This part carries current to the live ring of an ion source's grid set, and must connect by itself when the set is lowered into place.

- Ring: 460 mm outside diameter, with a radial M4 thread in its rim.
- Contact: the top of a fixed stud's pan head, 8 mm across, centred 260 mm from the axis. It lies 8.65 mm below the thread's axis, at the same angle.
- Motion: the set comes straight down. On the way the part passes a notch 18 mm wide that reaches out to 269 mm from the axis.
- It must still press if the seated height is 1 mm out.
- 2 A at 1,200 V, in vacuum, beside grids at up to 400 °C.
- 40 a year.

A spring that lands on the stud needs no tool and no hand inside the source. I make it as one angle of alloy 625 strip, which keeps its spring better than copper when hot. It is laser cut and bent once on a brake.

The short leg stands against the ring's rim, with a 4.5 mm eye for an M4 screw. The long leg is 36 mm, so it ends 6 mm past the stud's centre and 3 mm short of the notch's end. At 12 mm wide it has 3 mm each side in the notch.

The strip is 0.5 mm thick with a 1 mm inside bend. On a 30 mm lever its stiffness is at most 3 x 207,000 x 0.125 / 30³ = 2.9 N/mm. The square shape is the seated one; the leg is formed about 4 mm low, so a 1 mm error leaves it pressing. That is enough to give the strip some set at first seating, so the remaining force must be measured after a bake.

CAD program (CadQuery, mm):

```python
"""Screen strap, as seated. X runs outward from the ring's rim, 230 mm from the axis; Z runs up from the top of the stud's head."""

import cadquery as cq
from math import sqrt


CLEAR = {2: 2.4, 3: 3.4, 4: 4.5, 5: 5.3, 6: 6.6, 8: 9}
WASHER_T = 0.8
PAN_HEAD = {3: (5.6, 2.4), 4: (8, 3.1), 6: (12, 4.6), 8: (16, 6)}
HUB_T = 18
STUD_R = 260
GRID_D = 460
GRID_T = 0.8
GRID_GAP = 0.9
DISH = 0.45
BALL_D = 8
BALL_SEAT = 4.8
GROOVE_DEPTH = 4.3
BUSH_HEAD_H = 3
SUPPORT_T = 8
SPACER_BALL_Z = GROOVE_DEPTH - HUB_T - BALL_D / 2
ACCEL_RING_Z = SPACER_BALL_Z - sqrt(BALL_D**2 - BALL_SEAT**2) / 2 - SUPPORT_T
ACCEL_Z = ACCEL_RING_Z + DISH / 2 - GRID_T
SCREEN_Z = ACCEL_Z - GRID_GAP - GRID_T
SCREEN_RING_Z = SCREEN_Z + DISH / 2
DECK_Z = -51
STRAP_W = 12
STRAP_T = 0.5
STRAP_BEND = 1
STRAP_END = 4
STUD_Z = DECK_Z + BUSH_HEAD_H + WASHER_T
STRAP_Z = STUD_Z + PAN_HEAD[4][1]
CONTACT_H = 4.5  # from the ring's top face down to the thread's axis
SCREEN_STRAP = (STUD_R + (STRAP_W - GRID_D) / 2, SCREEN_RING_Z - CONTACT_H - STRAP_Z, STRAP_END, CLEAR[4], STRAP_W, STRAP_T)


def make_strap(leg, rise, end, eye, width, t):
    bend = STRAP_BEND + t
    strap = (
        cq.Workplane("XZ")
        .moveTo(leg, 0)
        .lineTo(leg, t)
        .lineTo(bend, t)
        .tangentArcPoint((t, bend), relative=False)
        .lineTo(t, rise + end)
        .lineTo(0, rise + end)
        .lineTo(0, bend)
        .tangentArcPoint((bend, 0), relative=False)
        .close()
        .extrude(width / 2, both=True)
    )
    hole = cq.Workplane("YZ", origin=(0, 0, rise)).circle(eye / 2).extrude(2 * t, both=True)
    return strap.cut(hole)


result = make_strap(*SCREEN_STRAP)
```
